People pick up our tracked robot by the front of its deck, and the deck is only 1.5 mm steel there. Give it a stiffener. The case to design for is one hand in the middle, lifting half of a 55 kg robot: 270 N upwards.

Measure from the deck's underside and its centre line. The deck is held along both sides, about 380 mm apart. Side plates rise close to the deck with their inner faces at ±190, and must not be touched. Lengthwise, the flat deck is free for 100 mm. Below it, tensioner guides come up to 17 mm under the deck near each side. The deck's top must stay free of screw heads. Splashed water gets underneath. We need 100 a year.

The hand makes 270 N x 380 mm / 4 = 26 N m. A 100 mm strip of bare deck has a section modulus of only 37.5 mm³ and would see almost 700 MPa, so it needs depth underneath.

I fold a hat section from 1 mm DC01, 15 mm deep, which leaves 2 mm over the guides. The deck closes it into a box. With 14 mm between the middles of the hat's lower flange and its feet, the flange carries 26,000 / 14 = 1.9 kN over 30 x 1 mm, or 62 MPa.

The feet are 16 mm wide, room for spot welds that leave no heads on top. Overall the rib takes 62 of the 100 mm available. It is 372 mm long, so each end stops 4 mm short of a side plate. It is laser cut, with the feet bent first so that the brake can still reach them, and coated after welding. The coating doesn't reach far into the box, or between the feet and the deck, so cavity wax is then sprayed in from both open ends and along the feet's edges.

CAD program (FreeCAD, mm):

```python
"""Nose rib, under the front of the deck, where the robot is lifted. It runs along y and stops short of both side plates; z = 0 is the deck's underside."""

import math

import FreeCAD as App
import Part
from FreeCAD import Vector

LIGHT = 1
RIB_WIDE = 30
RIB_HIGH = 15
RIB_FOOT = 16
NOSE_RIB_LONG = 372


def outline(points, rounds=()):
    """A polygon; rounds gives corners by their numbers, with their radii."""
    rounds = dict(rounds)
    corners = []
    for k, p in enumerate(points):
        if k not in rounds:
            corners.append((p,))
            continue
        radius = rounds[k]
        back = (points[k - 1] - p).normalize()
        ahead = (points[(k + 1) % len(points)] - p).normalize()
        half_angle = back.getAngle(ahead) / 2
        reach = radius / math.tan(half_angle)
        middle = p + (back + ahead).normalize() * (radius / math.sin(half_angle) - radius)
        corners.append((p + back * reach, middle, p + ahead * reach))
    edges = []
    for corner, following in zip(corners, corners[1:] + corners[:1]):
        if len(corner) == 3:
            edges.append(Part.Arc(*corner).toShape())
        edges.append(Part.LineSegment(corner[-1], following[0]).toShape())
    return Part.Face(Part.Wire(edges))


def bent_section(line, t):
    """Section of a bent sheet, in the xz plane. One face runs through the corners of line, and the metal lies to its left."""
    points = [Vector(x, 0, z) for x, z in line]
    ways = [(b - a).normalize() for a, b in zip(points, points[1:])]
    lefts = [Vector(-v.z, 0, v.x) for v in (ways[0], *ways, ways[-1])]
    other = [p + (a + b) * (t / (1 + a.dot(b))) for p, a, b in zip(points, lefts, lefts[1:])]
    rounds = {}
    for k, (a, b) in enumerate(zip(ways, ways[1:]), 1):
        rounds[k], rounds[2 * len(line) - 1 - k] = (2 * t, t) if a.x * b.z - a.z * b.x > 0 else (t, 2 * t)
    return outline([*points, *other[::-1]], rounds)


long = NOSE_RIB_LONG

half = RIB_WIDE / 2
section = bent_section([(-half - RIB_FOOT, -LIGHT), (-half, -LIGHT), (-half, -RIB_HIGH), (half, -RIB_HIGH), (half, -LIGHT), (half + RIB_FOOT, -LIGHT)], LIGHT)
rib = section.translated(Vector(0, -long / 2, 0)).extrude(Vector(0, long, 0))

result = rib
Part.show(result)
```
